An encoder at the back of a servo motor needs a closed, dust-tight cover that also anchors its lead. The front joint face is the datum. There a 53.92 mm spigot, 3.5 mm long, enters with an O-ring of 1 mm cord, and four M2.5 x 35 screws on a 61.5 mm circle, 15° anticlockwise of the diagonals as seen from behind, reach about 5 mm into the bracket. The encoder is 35 mm across and ends at 27.8 mm; its 14 mm hub turns and ends at 32.2 mm. Its plug, below, reaches 23.9 mm from the axis. The lead leaves on top at 24.5 mm. Its plug, 8.6 x 5.8 mm with the latch, must pass through the same opening, and a sleeve flange 9.6 mm square and 1 mm thick must be held against push and twist. A 22 mm wide cap lies 29.3 mm above the axis, with M2 screws 8.5 mm either side, at 8.5 and 23.5 mm. The body may be 60 mm square and 45 mm long. We build 10,000 a year.

A deep, closed shell with a bulge and a flat top is a die casting; A380 also gives the cap screws real threads.

The main body ends at 29 mm, where the four long screws bear. Only the encoder's end and its hub need more length, so a 46 mm round bulge runs on to 35.5 mm with a 2.5 mm end wall, and the screw heads stay beside it. A neck on top joins the bulge and carries the cap's seat.

The open end is turned to a 54 mm socket with a 1.4 mm chamfer for the O-ring. The seat is milled at 29.3 mm. Its opening, 7.6 x 9.4 mm, passes the plug; round it a pocket 9.8 mm square and 1 mm deep holds the sleeve's flange on two 1.1 mm ledges.

The M2 holes are blind and 4.6 mm deep to the drill's point, about as deep as the wall is thick there. Two inside ribs, 4.6 mm across at their start, keep metal under them.

CAD program (FreeCAD, mm):

```python
"""Encoder cover.

z = 0 is the front joint face, with Z pointing back and Y up. The four stations below, COVER_Z to LEAD_Z,
count from the motor's mounting face, 64.5 mm in front of the joint face.
"""

import math
import FreeCAD as App
import Part
from FreeCAD import Vector

COVER_Z = 64.5
COVER_END_Z = 93.5
REAR_Z = 100  # end of the cover's bulge
LEAD_Z = 89  # the encoder lead
FRAME = 60
VALLEY, FLANK_ANGLE, LOBE_R, VALLEY_R = 21.4, 23, 2.5, 3
TIE_CIRCLE = 61.5
COVER_SCREW_ANGLE = 60
DRAFT, CORE_DRAFT, STOCK, WALL = 1.1, 2.5, 0.4, 2.5
ROOM_R = 26.45  # at the open end
SOCKET_D, SOCKET_DEPTH, SEAL_CHAMFER = 54, 3.8, 1.4
SCREW = {2: (0.4, 1.6, 2.2, 4, 1.6), 2.5: (0.45, 2.05, 2.7, 5, 2.1), 3: (0.5, 2.5, 3.4, 5.6, 2.4)}
LONG_HOLE = 2.9
CAP_SCREW_L, CAP_TAP_PAST, CAP_DRILL_PAST = 8, 0.6, 0.7  # the cap screws' holes are blind, so they don't pass the seals
DRILL_POINT = 140
COVER_L = COVER_END_Z - COVER_Z
BULGE_D, BULGE_END = 46, REAR_Z - COVER_Z
COVER_SEAT, LEAD_HOLE_W, LEAD_HOLE_L, LEAD_HOLE_R, COVER_HOLE_DEPTH = 29.3, 7.6, 9.4, 1.75, 6  # the hole passes the encoder's plug
COVER_NECK_W = 13
COVER_RIB_D, COVER_RIB_Y, COVER_RIB_FROM = 4.6, 26, 5
SIGNAL_SLEEVE = (9.6, 9.6, 1.7, 1, 3)
SLEEVE_PLAY = 0.1
CAP_W = 22
SEAT_W = CAP_W + 0.4
LID_H = 5
LID_SCREW_X, LID_SCREW_YS = 8.5, (-16, -1)
LID_SCREWS = [(x, y) for x in (-LID_SCREW_X, LID_SCREW_X) for y in LID_SCREW_YS]
LID_TAP = CAP_SCREW_L - LID_H + CAP_TAP_PAST


def slope(angle):
    return math.tan(math.radians(angle))


def line(a, b):
    return Part.LineSegment(a, b).toShape()


def arc(a, b, c):
    return Part.Arc(a, b, c).toShape()


def figure(points, z=0, inset=0):
    """A closed figure; a third number rounds that corner. An inset needs counterclockwise points."""
    corners = []
    for i, (x, y, *r) in enumerate(points):
        corner = Vector(x, y, z)
        last, following = points[i - 1], points[(i + 1) % len(points)]
        before = (corner - Vector(last[0], last[1], z)).normalize()
        after = (Vector(following[0], following[1], z) - corner).normalize()
        turn = before.cross(after).z
        corner = corner + (after - before) * (inset / turn)
        if r:
            radius = r[0] - math.copysign(inset, turn)
            half = before.getAngle(after) / 2
            reach = radius * math.tan(half)
            middle = corner + (after - before).normalize() * (radius / math.cos(half) - radius)
            corners.append((corner - before * reach, middle, corner + after * reach))
        else:
            corners.append((corner, None, corner))
    edges = []
    for i, (start, middle, end) in enumerate(corners):
        if middle is not None:
            edges.append(arc(start, middle, end))
        edges.append(line(end, corners[(i + 1) % len(corners)][0]))
    return Part.Wire(edges)


def turned_part(points):
    """A half section of radii and heights, revolved about Z."""
    face = Part.Face(figure(points)).rotated(Vector(0, 0, 0), Vector(1, 0, 0), 90)
    return face.revolve(Vector(0, 0, 0), Vector(0, 0, 1), 360)


def rectangle(w, l, y=0, r=None):
    """Corners of a rectangle centred on (0, y)."""
    corners = [(-w / 2, y - l / 2), (w / 2, y - l / 2), (w / 2, y + l / 2), (-w / 2, y + l / 2)]
    return [(*p, r) for p in corners] if r else corners


def drafted(points, end):
    """A cast block from the stock on the front face to z = end."""
    inset = (end + STOCK) * slope(DRAFT)
    return Part.makeLoft([figure(points, -STOCK), figure(points, end, inset)], True, True)


def four_times(points):
    """The points, and the same turned by one, two and three right angles."""
    turned = list(points)
    for _ in range(3):
        points = [(-p[1], p[0], *p[2:]) for p in points]
        turned += points
    return turned


def body_outline(flat=FRAME / 2, valley=VALLEY):
    """Corners of the body's section."""
    lobe = valley - (flat - valley) * slope(FLANK_ANGLE)
    return four_times([(flat, -lobe, LOBE_R), (flat, lobe, LOBE_R), (valley, valley, VALLEY_R)])


def tapped_hole(size, depth, drill_past=None):
    """A blind tapped hole, from z = 0 downward."""
    pitch, drill = SCREW[size][:2]
    drilled = depth + (drill_past or 3 * pitch)
    return turned_part([(0, 0), (size / 2, 0), (size / 2, -depth), (drill / 2, -depth), (drill / 2, -drilled),
                        (0, -drilled - drill / 2 / slope(DRILL_POINT / 2))])


def edges_at(part, z):
    """The edges that lie in the plane at z."""
    return [e for e in part.Edges if all(abs(v.Z - z) < 1e-3 for v in e.Vertexes)]


def top_plane(height):
    """A plane on top of the body: its X across, its Y toward the shaft end."""
    return App.Placement(Vector(0, height, 0), App.Rotation(Vector(1, 0, 0), -90))


SOCKET = [(SOCKET_D / 2 + SEAL_CHAMFER, 0), (SOCKET_D / 2, SEAL_CHAMFER), (SOCKET_D / 2, SOCKET_DEPTH), (ROOM_R - 1, SOCKET_DEPTH)]
BEYOND = FRAME  # a radius outside every corner


def joint_cut():
    """The facing cut and socket of a joint whose face is z = 0."""
    return [(ROOM_R - 1, -1), (BEYOND, -1), (BEYOND, 0), *SOCKET]


def room_wall(depth):
    return ROOM_R - depth * slope(CORE_DRAFT)


def seat_pad():
    """Stock on top of a casting, at its open end, for a cap's milled seat."""
    return rectangle(CAP_W, 3, FRAME / 2 + STOCK - 1.5)


def cover_room():
    """The encoder's room; it leaves two ribs under the cap screws' holes."""
    floor = COVER_L - WALL
    room = turned_part([(0, -STOCK), (ROOM_R, -STOCK), (room_wall(floor + STOCK), floor, 1.2), (0, floor)])
    for x in (-LID_SCREW_X, LID_SCREW_X):
        room = room.cut(cover_rib(floor - COVER_RIB_FROM).translated(Vector(x, COVER_RIB_Y, COVER_RIB_FROM)))
    return room


def cover_rib(length):
    r = COVER_RIB_D / 2
    return turned_part([(0, 0), (r, 0, r - 0.5), (r + length * slope(CORE_DRAFT), length + 1), (0, length + 1)])


def bulge_room_outline(z, inset=0):
    """A circle with a neck toward +Y, all corners rounded."""
    r = BULGE_D / 2 - WALL - 0.5 - inset
    x, y = COVER_NECK_W / 2 - inset, ROOM_R - 2 - inset
    inner, outer = 1.5 + inset, 1.5 - inset
    # Rounding between circle and neck
    cx = x + inner
    cy = math.sqrt((r + inner) ** 2 - cx ** 2)
    on_circle = Vector(cx, cy, 0) * (r / (r + inner))
    toward = (Vector(-1, 0, 0) - Vector(cx, cy, 0).normalize()).normalize()
    middle = Vector(cx, cy, 0) + toward * inner
    bend = outer * (1 - math.sqrt(0.5))
    right = [Vector(on_circle.x, on_circle.y, z), Vector(middle.x, middle.y, z), Vector(x, cy, z),
             Vector(x, y - outer, z), Vector(x - bend, y - bend, z), Vector(x - outer, y, z)]
    left = [Vector(-p.x, p.y, z) for p in reversed(right)]
    return Part.Wire([
        arc(left[5], Vector(0, -r, z), right[0]),
        arc(*right[:3]),
        line(right[2], right[3]),
        arc(*right[3:]),
        line(right[5], left[0]),
        arc(*left[:3]),
        line(left[2], left[3]),
        arc(*left[3:]),
    ])


def encoder_cover_casting():
    body = drafted(body_outline(), COVER_L)
    # Bulge over the encoder's hub, with a neck that carries the lead cap
    neck = drafted(rectangle(CAP_W + 1.2, FRAME / 2, FRAME / 4), BULGE_END)
    neck = neck.makeChamfer(4, [e for e in edges_at(neck, BULGE_END) if abs(e.CenterOfMass.x) > 1])
    bulge = turned_part([(0, COVER_L - 1), (BULGE_D / 2 + 1.5, COVER_L - 1), (BULGE_D / 2 + 1.5, COVER_L), (BULGE_D / 2, COVER_L, 0.8),
                         (BULGE_D / 2 - 0.4, BULGE_END, 1.5), (0, BULGE_END)])
    pad = drafted(seat_pad(), BULGE_END - 4)
    cover = body.fuse(neck).removeSplitter().fuse(bulge).removeSplitter().fuse(pad).removeSplitter()
    # Rooms
    cover = cover.cut(cover_room())
    start, end = COVER_L - WALL - 2, BULGE_END - WALL
    inset = (end - start) * slope(1.5 * CORE_DRAFT)
    room = Part.makeLoft([bulge_room_outline(start), bulge_room_outline(end, inset)], True, True)
    room = room.makeFillet(0.8, edges_at(room, end))
    return cover.cut(room)


COVER_POCKETS = [(LEAD_HOLE_W, LEAD_HOLE_L, COVER_HOLE_DEPTH), (*(side + 2 * SLEEVE_PLAY for side in SIGNAL_SLEEVE[:2]), SIGNAL_SLEEVE[3])]

cover = encoder_cover_casting()
cover = cover.cut(turned_part(joint_cut()))
for i in range(4):
    angle = math.radians(COVER_SCREW_ANGLE + 90 * i)
    base = Vector(TIE_CIRCLE / 2 * math.cos(angle), TIE_CIRCLE / 2 * math.sin(angle), -1)
    cover = cover.cut(Part.makeCylinder(LONG_HOLE / 2, BULGE_END + 2, base))

# Milled seat for the lead cap, with the lead's hole, a pocket for its sleeve's flange and four M2 holes
seat = top_plane(COVER_SEAT).toMatrix()
milled = Part.makeBox(SEAT_W, 4 * BULGE_END, 2, Vector(-SEAT_W / 2, -2 * BULGE_END, 0))
cover = cover.cut(milled.transformed(seat))
for w, l, depth in COVER_POCKETS:
    pocket = Part.Face(figure(rectangle(w, l, COVER_Z - LEAD_Z, LEAD_HOLE_R))).extrude(Vector(0, 0, -depth))
    cover = cover.cut(pocket.transformed(seat))
for x, y in LID_SCREWS:
    hole = tapped_hole(2, LID_TAP, CAP_DRILL_PAST).translated(Vector(x, COVER_Z - LEAD_Z - y, 0))
    cover = cover.cut(hole.transformed(seat))

result = cover.removeSplitter()
Part.show(result)
```
